- Outer ring of a drone motor's rotor. It holds the magnets and closes their magnetic circuit.
- Datum: motor axis, z up from the arm's top face.
- Fourteen arc magnets with alternating poles are bonded inside, from z = 6.4 to 13.4. Their outer radius is 12.8 mm; each is 4.4 mm wide and weighs 0.37 g.
- The aluminium bell's rim, 26.16 mm across, is bonded in from z = 13.4 to 16.2.
- Balancing putty needs a band at least 0.6 mm high below the magnets, on the inside.
- Wires on the arm reach z = 2.6 under the ring.
- It turns at 32,000 rpm, outdoors, over damp grass.
- Weight this far from the axis slows the motor's response.
- 12,000 a year.

The flux of each magnet must pass round to its neighbours, so the ring has to be magnetic. I turn it from mild steel tube and paint the outside against rust. The bore and the counterbore are masked, since a coat of paint would fill the 0.02 mm gaps for adhesive. A thin film of the adhesive, wiped over the whole bore, keeps rust off there.

The bore is 25.64 mm, which leaves 0.02 mm for adhesive behind the magnets. Spin presses them outward into the ring, so the bond isn't pulled. A 26.2 mm counterbore takes the bell's rim and ends in a step at z = 13.4.

The outside is 27.8 mm, which leaves a wall of 1.08 mm behind the magnets. Strength doesn't set it: at 32,000 rpm the magnets add about 12 MPa of hoop stress and the steel's own mass about 16. Flux does, and a wall this thin will run close to saturation. More steel would carry more flux but slow the rotor, so I stop here and leave the torque to be measured.

The ring runs down to z = 4.5. That gives the putty a 1.9 mm band and clears the wires by as much.

The part in FreeCAD (millimetres):

```python
"""Flux ring."""

import FreeCAD as App
import Part
from FreeCAD import Vector

STATOR_D = 22
STATOR_H = 7
STATOR_Z = 6.4
AIR_GAP = 0.2
MAGNET_T = 1.6
GLUE_GAP = 0.02
RING_BORE = STATOR_D + 2 * (AIR_GAP + MAGNET_T + GLUE_GAP)
RING_D, RING_Z, RING_TOP, RING_TAPER, RING_CHAMFER = 27.8, 4.5, 16.2, (0.5, 1.6), 0.4
RING_SEAT = 26.2  # takes the bell's rim
BELL_Z = STATOR_Z + STATOR_H


def revolved(points):
    """A half section (radius, z) turned about z."""
    outline = Part.makePolygon([Vector(r, 0, z) for r, z in points + points[:1]])
    return Part.Face(outline).revolve(Vector(0, 0, 0), Vector(0, 0, 1), 360)


outer, bore, seat = RING_D / 2, RING_BORE / 2, RING_SEAT / 2
ring = revolved([(bore, RING_Z), (outer - RING_TAPER[0], RING_Z), (outer, RING_Z + RING_TAPER[1]), (outer, RING_TOP - RING_CHAMFER), (outer - RING_CHAMFER, RING_TOP), (seat, RING_TOP), (seat, BELL_Z), (bore, BELL_Z)])

result = ring
Part.show(result)
```
